Output member of a planetary hip drive: it holds three planets and turns the leg's crank. Datum: axis and the part's own face toward the crank; heights in mm.

- Output torque: 12 N m peak, both directions.
- Crossed roller bearing: bore 25, 8 wide; its inner ring is clamped by the crank and stands 0.15 below the datum.
- Crank: six M3 on a circle of 18, first at 0°; two 3 mm dowels at 90° and 270°, 4.5 deep.
- Planets: 18.6 across the tips, on 4 mm pins, 16 long, 12 from the axis at 90°, 210° and 330°. With washers and play they need 9.6 between faces, from 14.05 up.
- A cover plate at 23.65, 3 thick, holds the pins' far ends, flush with its outer face.
- Sun's bearing: 4 × 9 × 4, from 9.85; the sun's 4 mm nose reaches down to 4.35.
- Ring gear round the planets: 40.8 across its tips.
- Housing round the carrier: bore 36 from 7.85 to 9.35, then 44 up to 14.35.
- Greased. 240 a year.

Twelve newton metres load each planet pin with 12,000 / (3 × 12) = 333 N. Held at one end a pin would lean and spoil the tooth contact, so three posts carry a plate that holds the other end.

The posts are 7 mm thick and stand between the planets, 15 mm from the axis. That leaves 0.95 mm to the planets' tips. They are one piece with the disc, and each has an M3 thread for the plate.

The dowels take the crank's torque: 12,000 / 18 = 667 N each, or 53 MPa on the walls of their holes. 7075-T6 bears that and saves mass against steel.

The bearing journal and the 9 mm seat for the sun's bearing are turned, so that output and sun share an axis; posts and holes are then milled. The journal is 7.85 mm long, shorter than the bearing, so the crank clamps the ring and not the carrier.

The part in FreeCAD (millimetres):

```python
"""Carrier. The drive's output: runs in the crossed roller bearing and takes the crank.
z points away from the crank; the face toward the crank, the brief's datum, lies at z = 16.65."""

import math
import FreeCAD as App
import Part
from FreeCAD import Vector

LEAD = 0.3  # lead-in chamfer
PRESS = 0.02
BEARING_FIT, JOURNAL_FIT = 0.01, 0.005  # off a bearing's pressed seat (N7) or on one in which it slides; on its journal (k5)
PIN_SPARE = 1
PITCH = {2.5: 0.45, 3: 0.5, 4: 0.7, 5: 0.8}
MODULE = 0.5
SUN_TEETH = 12
PLANET_TEETH = 36
PLANET_R, PLANET_ANGLES = MODULE * (SUN_TEETH + PLANET_TEETH) / 2, (90, 210, 330)
CROSS_ROLLER, CROSS_ROLLER_Z, NIP = (25, 41, 8), 16.5, 0.15  # both rings stand so far proud, to be clamped even when 0.1 narrow
FRONT_BEARING, FRONT_BEARING_Z, SUN_NOSE_Z = (4, 9, 4), 26.5, 21  # 684; where it starts; the tip of the sun's nose
NEEDLE_BEARING, PLANET_PIN_L = (4, 8, 8), 16  # HK0408
PLANET_W = 8.4
PLANET_FLOAT = 0.2
SHIM_T = 0.5
GEAR_Z, GEAR_W = 31, 9
CARRIER_FACE, CARRIER_TOP = (GEAR_Z + (GEAR_W + s * (PLANET_W + PLANET_FLOAT + 2 * SHIM_T)) / 2 for s in (-1, 1))
CARRIER_D, CARRIER_POST_D, CARRIER_POST_R, CARRIER_TAP = 39, 7, 15, (6, 7.5)
CARRIER_PLATE_T = 3
CRANK_SCREW_R, CRANK_SCREWS, CRANK_TAP, DOWEL, DOWEL_IN = 9, 6, (9, 10.5), (3, 8), 4.5


def polar(r, degrees):
    return r * math.cos(math.radians(degrees)), r * math.sin(math.radians(degrees))


def chamfered(profile):
    """The corners (r, z) of a turned profile; a third number breaks that corner."""
    points = []
    for before, corner, after in zip(profile[-1:] + profile[:-1], profile, profile[1:] + profile[:1]):
        for other in (before, after) if len(corner) > 2 else ():
            step = corner[2] / math.dist(corner[:2], other[:2])
            points.append((corner[0] + (other[0] - corner[0]) * step, corner[1] + (other[1] - corner[1]) * step))
        points += [corner] * (len(corner) == 2)
    return points


def turned(profile):
    points = [Vector(r, 0, z) for r, z in chamfered(profile)]
    face = Part.Face(Part.makePolygon(points + points[:1]))
    body = face.revolve(Vector(0, 0, 0), Vector(0, 0, 1), 360)
    if body.Volume < 0:
        body.reverse()
    return body


def tap_hole(d, thread, drill):
    """A blind tapped hole, down from z = 0."""
    core = (d - PITCH[d]) / 2
    return turned([(0, 0), (d / 2, 0), (d / 2, -thread), (core, -thread), (core, -drill), (0, -drill - core * math.tan(math.radians(20)))])


def pin_hole(d, depth):
    """A reamed hole with its lead-in, down from z = 0."""
    return turned([(0, 0), (d / 2 + LEAD, 0), (d / 2, -LEAD), (d / 2, -depth), (0, -depth)])


def down(x, y, z):
    """A place on a face that looks toward -z."""
    return App.Placement(Vector(x, y, z), App.Rotation(Vector(1, 0, 0), 180)).toMatrix()


PILOT_Z, DOWEL_SEAT = CROSS_ROLLER_Z + NIP, DOWEL[0] - PRESS  # the face toward the crank, where the bearing's journal ends; the bore for a pressed dowel
CARRIER_POST_ANGLES = [a + 60 for a in PLANET_ANGLES]
DOWELS = [(0, -CRANK_SCREW_R), (0, CRANK_SCREW_R)]
PIN_FOOT = CARRIER_TOP + CARRIER_PLATE_T - PLANET_PIN_L
SEAT_TOP = CROSS_ROLLER_Z + CROSS_ROLLER[2]
CARRIER_PROFILE = [(0, PILOT_Z), ((CROSS_ROLLER[0] + JOURNAL_FIT) / 2, PILOT_Z, 0.5), ((CROSS_ROLLER[0] + JOURNAL_FIT) / 2, SEAT_TOP), (15.5, SEAT_TOP),
                   (15.5, FRONT_BEARING_Z), (CARRIER_D / 2, FRONT_BEARING_Z, LEAD), (CARRIER_D / 2, CARRIER_FACE),
                   ((FRONT_BEARING[1] - BEARING_FIT) / 2, CARRIER_FACE, LEAD),
                   ((FRONT_BEARING[1] - BEARING_FIT) / 2, FRONT_BEARING_Z), (3.5, FRONT_BEARING_Z), (3.5, SUN_NOSE_Z - 1), (0, SUN_NOSE_Z - 1)]
PLANET_PIN_SEAT = NEEDLE_BEARING[0] - PRESS


def crank_screws():
    return [polar(CRANK_SCREW_R, 360 * k / CRANK_SCREWS) for k in range(CRANK_SCREWS)]


posts = [polar(CARRIER_POST_R, a) for a in CARRIER_POST_ANGLES]
carrier = turned(CARRIER_PROFILE)
carrier = carrier.fuse([Part.makeCylinder(CARRIER_POST_D / 2, CARRIER_TOP - CARRIER_FACE, Vector(x, y, CARRIER_FACE)) for x, y in posts]).removeSplitter()

holes = [tap_hole(3, *CARRIER_TAP).translated(Vector(x, y, CARRIER_TOP)) for x, y in posts]
holes += [pin_hole(PLANET_PIN_SEAT, CARRIER_FACE - PIN_FOOT + PIN_SPARE).translated(Vector(*polar(PLANET_R, a), CARRIER_FACE)) for a in PLANET_ANGLES]
holes += [tap_hole(3, *CRANK_TAP).transformed(down(x, y, PILOT_Z)) for x, y in crank_screws()]
holes += [pin_hole(DOWEL_SEAT, DOWEL_IN + PIN_SPARE).transformed(down(x, y, PILOT_Z)) for x, y in DOWELS]
carrier = carrier.cut(holes).removeSplitter()

result = carrier
Part.show(result)
```
